Where the removable nose of a camera aircraft meets its body, a cross frame holds the shells in shape and ties the body's frame together. Datum: centre plane and chord plane, in mm.

- Room: y 154 to 158 from the nose tip, inside shells whose outer faces are about 52 above the datum, 61 below and 155 apart. Their wall is 1.1.
- The two longerons (x 53 to 56 each side) and the floor (z −45 to −42) butt against the rear face and are bonded.
- Three lugs of the nose, each 7 high, pass through: 16 wide at (0, 43.5), and 10 wide at (±26, −49.5).
- A 36 × 36 circuit board on the nose's back, centred on the datum, passes through with leads round it.
- The launch-hook block is bonded behind, low on the centre line, and can push forward with 300 N.
- 150 a year.

This is a flat frame with bonded edges, so I cut it by laser from 4 mm birch plywood, which glues well to the longerons and floor. The outline lies at least 1.25 mm under the shells' outer face. With a 1.1 mm wall, 0.15 mm is left for adhesive at the front edge. The body widens aft, so at the rear edge the gap grows to about 0.7 mm at the top. The two sides are cut straight for about 20 mm near the chord plane, and there it reaches about 1.4 mm. The shells are therefore bonded with thickened epoxy, which fills these gaps.

A window of 56 × 64 mm with 8 mm corners passes the board, with 10 mm to spare at each side and 14 mm above and below for leads. The lug slots are 0.8 mm larger than the lugs both ways, so the nose is placed by its fit in the shells and not by these slots.

The hook block pushes on the lower part. There I leave 13.6 mm of wood between the window and the two lower slots. Above the window, 7.6 mm remains below the top slot.

CAD program (OpenSCAD, mm):

```openscad
// Front bulkhead, drawn flat: x runs across from the centre plane, y up from the chord plane, z forward from mid-thickness, which lies 156 from the nose tip. The tables and the skin's functions keep the aircraft's axes: y aft from the nose tip, z up.

$fn = 96;
eps = 0.01;

UP = 1;
DOWN = -1;
LEFT = 1;
RIGHT = -1;
TIP_X = 1025;
SEAM_Y = 145;
TAIL_Y = 812;
EDGE = 0.6;  // half the trailing edge
FRAME_DEPTH = 1.25;
WING = [  // x, leading edge, trailing edge, height above and below the chord
    [0, 120, 745, 34, 24], [60, 190, 716, 33, 23], [90, 232, 704, 31, 21],
    [130, 280, 695, 28, 18], [180, 318, 688, 25, 15.5], [245, 353, 684, 23, 14],
    [300, 359, 682, 22, 13.5], [360, 349, 678, 22, 13.5], [430, 343, 675, 22, 13.5],
    [510, 367, 683, 21, 13], [690, 439, 708, 17.5, 11], [870, 521, 734, 14, 9],
    [940, 560, 743, 12, 7.8], [985, 604, 748, 9.2, 6.2], [1010, 652, 750, 6.2, 4.5],
    [1019, 684, 751, 4, 3.1], [TIP_X, 722, 751, 1.6, 1.5]
];
POD = [  // y, half width, height above and below the chord
    [40, 62, 36, 52], [106, 72, 45, 58], [SEAM_Y, 77, 51, 61], [240, 85, 60, 64],
    [322, 86, 63, 63], [415, 83, 64, 59], [508, 77, 61, 53], [590, 69, 57, 46],
    [672, 59, 51, 39], [740, 48, 45, 33], [TAIL_Y, 33, 36, 26], [890, 20, 27, 19]
];
SHOULDER_UP = 2.5;  // fullness of the pod's section
SHOULDER_DOWN = 3.2;
BLEND = 1100;  // fillet between pod and wing, in mm2 of squared height
THICK_PLY = 4;
FRONT_Y = 154;
NOSE_SCREW_X = 26;
NOSE_LUGS = [  // x of the lug's screw, height of the lug's middle, and width
    [0, 43.5, 16],
    for (s = [LEFT, RIGHT]) [s * NOSE_SCREW_X, -49.5, 10]
];
LUG_T = 7;
STATIONS = 24;  // spans across the outline
FACETS = 8;  // facets in each span

// Slopes at the rows of the cubic spline through each column, natural unless the end slopes are given.
function slopes(rows, ends = undef, turns = 40) =
    let (
        n = len(rows) - 1,
        found = turns == 0 ? [for (r = rows) 0 * r] : slopes(rows, ends, turns - 1)
    )
    [for (k = [0:n])
        !is_undef(ends) && k == 0 ? ends[0] :
        !is_undef(ends) && k == n ? ends[1] :
        let (
            a = max(k - 1, 0),
            b = min(k + 1, n),
            left = k > 0 ? 1 / (rows[k][0] - rows[a][0]) : 0,
            right = k < n ? 1 / (rows[b][0] - rows[k][0]) : 0
        )
        (3 * left * left * (rows[k] - rows[a]) + 3 * right * right * (rows[b] - rows[k])
            - left * found[a] - right * found[b]) / (2 * (left + right))
    ];

// The table's values at s, which comes first.
function row(rows, slope, s) =
    let (
        k = min(max(len([for (r = rows) if (r[0] <= s) 1]) - 1, 0), len(rows) - 2),
        h = rows[k + 1][0] - rows[k][0],
        t = (s - rows[k][0]) / h
    )
    (1 + 2 * t) * pow(1 - t, 2) * rows[k] + t * pow(1 - t, 2) * h * slope[k]
        + t * t * (3 - 2 * t) * rows[k + 1] + t * t * (t - 1) * h * slope[k + 1];

WING_SLOPES = slopes(WING);
POD_SLOPES = slopes(POD);

// The squared height of the skin near the bulkhead, negative outside the plan: an aerofoil that is filleted into the pod.
function squared(x, y, side) =
    let (
        w = row(WING, WING_SLOPES, abs(x)),
        u = (y - w[1]) / (w[2] - w[1]),
        v = min(max(u, 0), 1),
        crest = 3.09 * w[3] * (1 - 0.55 * v),
        wing = u * (pow(crest * (1 - v), 2) + EDGE * EDGE),
        wing_ratio = pow(2.6 * w[4] / crest, 2),
        p = row(POD, POD_SLOPES, y),
        q = abs(x) / p[1] + 1e-7,
        pod = p[2] * p[2] * (1 - pow(q, SHOULDER_UP)),
        pod_ratio = pow(p[3] / p[2], 2) * (1 - pow(q, SHOULDER_DOWN)) / (1 - pow(q, SHOULDER_UP)),
        reach = BLEND + max(wing, 0),
        near = max(1 - abs(pod - wing) / reach, 0),
        share = pod > wing ? 1 - near * near / 2 : near * near / 2,
        upper = max(pod, wing) + reach / 6 * pow(near, 3)
    )
    side == UP ? upper : upper * (share * pod_ratio + (1 - share) * wing_ratio);

function height(x, y, side) = sqrt(max(squared(x, y, side), 0));

// The skin's outward normal in plan, not scaled.
function lean(x, y, side) =
    let (d = 0.01)
    [squared(x - d, y, side) - squared(x + d, y, side),
     squared(x, y - d, side) - squared(x, y + d, side)] / (2 * d);

// The height of the face that lies depth under the skin.
function under(x, y, side, depth) =
    let (
        n = lean(x, y, side),
        size = norm(n),
        run = n * depth / (size > 0 ? size : 1)
    )
    min([for (k = [0:11])
        let (a = k * 7.5)
        height(x + run[0] * sin(a), y + run[1] * sin(a), side) - depth * cos(a)]);

// The bulkhead's height on one side of the chord, clear of the skin at both of its faces.
function edge_height(x, side) =
    min([for (s = [0, THICK_PLY]) under(x, FRONT_Y + s, side, FRAME_DEPTH)]);

// The last x between inside and outside where the bulkhead rises more than 5.
function half_width(inside = 0, outside = 100, turns = 26) =
    let (middle = (inside + outside) / 2)
    turns == 0 ? inside :
    edge_height(middle, UP) > 5 ? half_width(middle, outside, turns - 1) :
    half_width(inside, middle, turns - 1);

// A spline over or under the stations.
function outline_curve(half, side) =
    let (
        reach = 1.45 * 180 / PI,
        n = STATIONS,
        r = [for (k = [0:n])
            let (x = half * sin(reach * (2 * k / n - 1)))
            [k, x, side * edge_height(x, side)]],
        ends = [
            (-11 * r[0] + 18 * r[1] - 9 * r[2] + 2 * r[3]) / 6,
            (11 * r[n] - 18 * r[n - 1] + 9 * r[n - 2] - 2 * r[n - 3]) / 6
        ],
        slope = slopes(r, ends)
    )
    [for (i = [0:n * FACETS]) let (p = row(r, slope, i / FACETS)) [p[1], p[2]]];

module pod_outline() {
    half = half_width();
    upper = outline_curve(half, UP);
    lower = outline_curve(half, DOWN);
    polygon(concat(lower, [for (i = [len(upper) - 1:-1:0]) upper[i]]));
}

module rectangle_rounded(width, depth, r) {
    offset(r = r)
        square([width - 2 * r, depth - 2 * r], center = true);
}

linear_extrude(height = THICK_PLY, center = true)
    difference() {
        pod_outline();
        rectangle_rounded(56, 64, 8);
        for (lug = NOSE_LUGS)
            translate([lug[0], lug[1]])
                square([lug[2] + 0.8, LUG_T + 0.8], center = true);
    }
```
